- Grip surface under a gripper's press pad, which holds a filled woven sack down while a robot swings it.
- The pad is a flat stainless plate, 70 × 280 mm, with corners of 25 mm radius. Its long side lies across the sack.
- Four M5 countersunk screws, heads flush and 11.2 mm across, hold the pad at ±13 mm along the sack and ±18 mm across it, from the pad's middle. They must stay reachable.
- Press force 120 N.
- The sack tries to slip along its length, that is, across the pad's narrow side.
- Dust and loose grain on the sack.
- 240 a year, plus spares.

120 N over this area is under 0.01 MPa, so a smooth face would slide on a dusty sack. I cut slots in it, so that the edges press into the weave and dust has somewhere to go.

The sack slips across the pad's narrow side, so the slots run along the long side, square to the slip. There are eight, each 6 mm wide and 80 long, in two groups of four at 14 mm pitch. The ribs between them are 8 mm wide, twice the thickness, so they don't fold over. At least 11 mm of rubber stays round the edge.

The middle is left without slots, as the screws are there. Four 12 mm holes let a key reach them with the facing in place.

It is natural rubber sheet, 4 mm thick, for grip and wear. The outline copies the pad, so no edge hangs over to catch. It is laser-cut and glued on, and a worn one is peeled off.

The model, in FreeCAD:

```python
"""Pad facing."""

import FreeCAD as App
import Part
from FreeCAD import Vector


def grid(xs, ys, centre=(0, 0)):
    return [(centre[0] + x, centre[1] + y) for x in xs for y in ys]


def both(size):
    return -size, size


def row(count, pitch, middle=0):
    return [middle + (k - (count - 1) / 2) * pitch for k in range(count)]


PRESS_PAD = (70, 280)
PRESS_PAD_R = 25
PRESS_PAD_HOLES = grid(both(13), both(18))
FACING_T, FACING_SLOT, FACING_SLOTS = 4, (80, 6), grid(row(4, 14), both(76))  # slotted rubber, whose ribs bite into the sack


def pierce(shape, points, d):
    """Round holes through the facing."""
    return shape.cut([Part.makeCylinder(d / 2, FACING_T, Vector(x, y, 0)) for x, y in points])


def make_slot(x, y):
    """One slot, lengthwise along y."""
    length, width = FACING_SLOT
    r = width / 2
    h = length / 2 - r
    a, b = Vector(x + r, y - h, 0), Vector(x + r, y + h, 0)
    c, d = Vector(x - r, y + h, 0), Vector(x - r, y - h, 0)
    outline = Part.Wire([
        Part.LineSegment(a, b).toShape(),
        Part.Arc(b, Vector(x, y + h + r, 0), c).toShape(),
        Part.LineSegment(c, d).toShape(),
        Part.Arc(d, Vector(x, y - h - r, 0), a).toShape(),
    ])
    return Part.Face(outline).extrude(Vector(0, 0, FACING_T))


def make_pad_facing():
    width, length = PRESS_PAD
    facing = Part.makeBox(width, length, FACING_T, Vector(-width / 2, -length / 2, 0))
    corners = [e for e in facing.Edges if e.BoundBox.ZLength > FACING_T / 2]
    facing = facing.makeFillet(PRESS_PAD_R, corners)
    facing = pierce(facing, PRESS_PAD_HOLES, 12)
    return facing.cut([make_slot(x, y) for x, y in FACING_SLOTS])


result = make_pad_facing()
Part.show(result)
```
